Each wheel of an indoor robot turns on a hub with two ball bearings, and this part holds their outer rings so that the gearbox behind carries only torque. Distances run outwards from the flat steel mount that it sits on. The mount has M3 threads 9.75 mm to either side of the axis and 16.9 mm above and below it. A centring ring, 33.97 mm in diameter and 1.5 mm thick, lies on the mount, with screw heads on it up to 3.15 mm. The bearings are 28 mm across from 3.5 to 10.5 mm, and 30 mm across from 22 to 29 mm. They load the part with 900 and 1,300 N. A set screw in the hub, 14 mm out, must be reached from below with a 2.5 mm key. The hub's flange turns 29.8 mm out, with nuts on its back that sweep down to a radius of 19 mm from 26.6 mm out. The flange is 56 mm across and covers this part's screws; a key reaches them through 6 mm holes in it, 19.5 mm from the axis. 4,000 a year; dry rooms.

Everything here is round about one axis, so I turn it from 6061-T6 bar, drill it and anodise it black.

A recess of 34 mm, 3.5 mm deep, fits over the centring ring and clears the screw heads by 0.35 mm. The inner seat opens into the same end, so recess and seat can be bored together and stay in line. The seats are 28.01 and 30.01 mm once anodised, which lets the outer rings slide in. A coat 0.01 mm thick narrows a bore by about 0.01 mm, so they are bored that much wider. Between them a 26 mm waist gives each ring a shoulder. The shoulders leave 0.1 mm of float, so the two bearings can't be forced against each other.

The barrel is 33 mm in diameter: 1.5 mm of wall round the larger bearing, and 2.5 mm clear of the circling nuts. The 7 mm foot is 44 mm across. Its screws stand further apart in height than in width because the wheel pushes upwards; their heads clear the barrel by 0.25 mm. A 5 mm hole below lets the key through.

The part in build123d (millimetres):

```python
"""Bearing housing. Its two bearings take the wheel's load off the gearbox; their outer rings slide in against its waist. z = 0 lies on the mount, and y is up. INNER_Z, OUTER_Z, HOUSING_END and SET_SCREW_Z count from the gearbox's face, MOUNT_T further back"""

import math
from build123d import *

MOUNT_T = 3
M3_CLEAR = 3.4
SLIDE_FIT = 0.01
END_FLOAT = 0.1  # between the inner bearing and its shoulder, so that the two bearings can't be forced against each other
INNER_BEARING, OUTER_BEARING = (15, 28, 7), (17, 30, 7)
INNER_Z, OUTER_Z = 6.5, 25
HOUSING_END = OUTER_Z + OUTER_BEARING[2]
HOUSING_D, HOUSING_WAIST, FOOT_D, FOOT_T, KEY_HOLE = 33, 26, 44, 7, 5
HOUSING_BOLT_R, HOUSING_BOLT_ANGLE = 19.5, 60
RING_SEAT = 34
HOUSING_LEAD = 0.3
SET_SCREW_Z = 17


def sin(a):
    return math.sin(math.radians(a))


def cos(a):
    return math.cos(math.radians(a))


def four(x, y):
    return [(i * x, j * y) for i in (-1, 1) for j in (-1, 1)]


HOUSING_BOLTS = four(HOUSING_BOLT_R * cos(HOUSING_BOLT_ANGLE), HOUSING_BOLT_R * sin(HOUSING_BOLT_ANGLE))


def turn(points):
    """Adds the body of revolution about z whose half section has these corners (r, z)."""
    with BuildSketch(Plane.XZ, mode=Mode.PRIVATE) as section:
        with BuildLine():
            Polyline(points, close=True)
        make_face()
    revolve(section.sketch, Axis.Z)


INNER_SEAT, OUTER_SEAT = (size[1] + SLIDE_FIT for size in (INNER_BEARING, OUTER_BEARING))
INNER_END = INNER_Z + INNER_BEARING[2]

r, foot, waist, lead = HOUSING_D / 2, FOOT_D / 2, HOUSING_WAIST / 2, HOUSING_LEAD
recess, inner, outer = RING_SEAT / 2, INNER_SEAT / 2, OUTER_SEAT / 2
floor, near, far, length = (z - MOUNT_T for z in (INNER_Z, INNER_END + END_FLOAT, OUTER_Z, HOUSING_END))
with BuildPart() as housing:
    turn([(recess + lead, 0), (foot - lead, 0), (foot, lead), (foot, FOOT_T - lead), (foot - lead, FOOT_T), (r, FOOT_T), (r, length - lead), (r - lead, length),
          (outer + lead, length), (outer, length - lead), (outer, far), (waist, far), (waist, near), (inner, near), (inner, floor + lead), (inner + lead, floor), (recess, floor), (recess, lead)])
    with Locations(*HOUSING_BOLTS):
        Hole(M3_CLEAR / 2)
    with BuildSketch(Plane.XZ):
        with Locations((0, SET_SCREW_Z - MOUNT_T)):
            Circle(KEY_HOLE / 2)  # from below, for the set screw's key
    extrude(amount=r, mode=Mode.SUBTRACT)

result = housing.part
```
